A 3U half-rack pump controller of up to 8 kg hangs in its rack by this panel alone. Positions are (x, y) in mm from the centre of the front face, x right, y up.

- Rack: outline 219×132.5, four M3 screws on 109.5×122.5.
- Case: M3 points at x ±98 (y −17, 22, 45) and x ±54.75 (y 45). The case's weight and a hand leaning on it pull each of the last two rearwards with 300 N.
- Display: visible field 99×24 at (0,16); its frame begins 3.4 behind the front face.
- Display and key board hang from M3 points at (±57.5,34.5), (±57.5,−2.5), (±30,−32).
- Eight moving key stems, 3.5 across: x ±15, ±45; y −21, −43.
- Lamp, 2.9 across: (70,16).
- A window and a keypad film, 126×46 each, are stuck on at (0,16) and (0,−32).
- Operators touch it: earth bond 0.1 ohm.
- Room air; 1,500 a year.

The panel has to carry the whole unit, yet the display frame begins 3.4 mm behind its face. A flat 3 mm sheet leaves 0.4 mm there.

The hardest-worked place is between the case points at y 45 and the rack screws 16.25 mm above them. The load spreads from each rack screw at about 45°, so at the stud it works a strip 2 × 16.25 = 32.5 mm wide. Less the 3 mm stud hole, the stress is 300 × 16.25/(29.5 × 3²/6) = 110 MPa. Aluminium 5052-H32 yields at roughly 160 MPa, about 1.45 times as much; a load test must confirm the margin. Steel this thick would weigh about 0.62 kg instead of 0.21 kg.

The sheet is punched, then powder coated with the stud holes masked, so that bare metal there carries the earth bond.

Eight 3 mm holes take pressed-in studs for the case. Six 4.2 mm holes take standoffs for the display and key board; all six lie under the window or the keypad film, which cover them. The key holes are 5 mm, which leaves 0.75 mm round each stem, so the keys don't rub. The lamp hole is 3.4 mm.

CAD program (build123d, mm):

```python
"""Front panel."""

from build123d import *

WIDTH = 216
SHEET = 1.5
SCREW_EDGE = 10
SIDE = WIDTH / 2
PANEL_W, PANEL_H, PANEL_T = 219, 132.5, 3
RACK_HOLES = (109.5, 122.5)
RAIL_STUD_Y = 45
M3 = 3
M3_CLEAR = 3.4
CLINCH_D = 4.2
KEY_HOLE = 5
KEYPAD_Y = -32
KEY_PITCH = (30, 22)
KEYS_AT = [((i - 1.5) * KEY_PITCH[0], KEYPAD_Y + j * KEY_PITCH[1] / 2) for j in (1, -1) for i in range(4)]
KEY_POSTS = [(s * KEY_PITCH[0], KEYPAD_Y) for s in (-1, 1)]
LCD_AT = (0, 16)
LCD_WINDOW = (99, 24)
LCD_PITCH = (115, 37)
LCD_POSTS = [(LCD_AT[0] + i * LCD_PITCH[0] / 2, LCD_AT[1] + j * LCD_PITCH[1] / 2) for i in (-1, 1) for j in (-1, 1)]
LAMP_AT, LAMP_HOLE = (70, LCD_AT[1]), 3.4
DISPLAY = ((-76, -51), (152, 91), LCD_POSTS + KEY_POSTS)
UNDER = (Align.CENTER, Align.CENTER, Align.MAX)


def pattern(place, dx, dy):
    return [place * Pos(x, y) for x in sorted({-dx / 2, dx / 2}) for y in sorted({-dy / 2, dy / 2})]


LIP_STUDS = [(x, y) for x in (SCREW_EDGE - SIDE, SIDE - SCREW_EDGE) for y in (-17, 22, RAIL_STUD_Y)]
MIDDLE_STUDS = [(s * RACK_HOLES[0] / 2, RAIL_STUD_Y) for s in (-1, 1)]
PANEL_STUDS = LIP_STUDS + MIDDLE_STUDS


def holes(places, d, depth=SHEET):
    with Locations(*places):
        Cylinder(d / 2, depth, align=UNDER, mode=Mode.SUBTRACT)


def windows(places, size, depth=SHEET):
    with Locations(*places):
        Box(*size, depth, align=UNDER, mode=Mode.SUBTRACT)


with BuildPart() as panel:
    Box(PANEL_W, PANEL_H, PANEL_T, align=UNDER)
    holes(pattern(Pos(), *RACK_HOLES), M3_CLEAR, PANEL_T)
    windows([LCD_AT], LCD_WINDOW, PANEL_T)
    holes(KEYS_AT, KEY_HOLE, PANEL_T)
    holes([LAMP_AT], LAMP_HOLE, PANEL_T)
    holes(DISPLAY[2], CLINCH_D, PANEL_T)
    holes(PANEL_STUDS, M3, PANEL_T)

result = panel.part
```
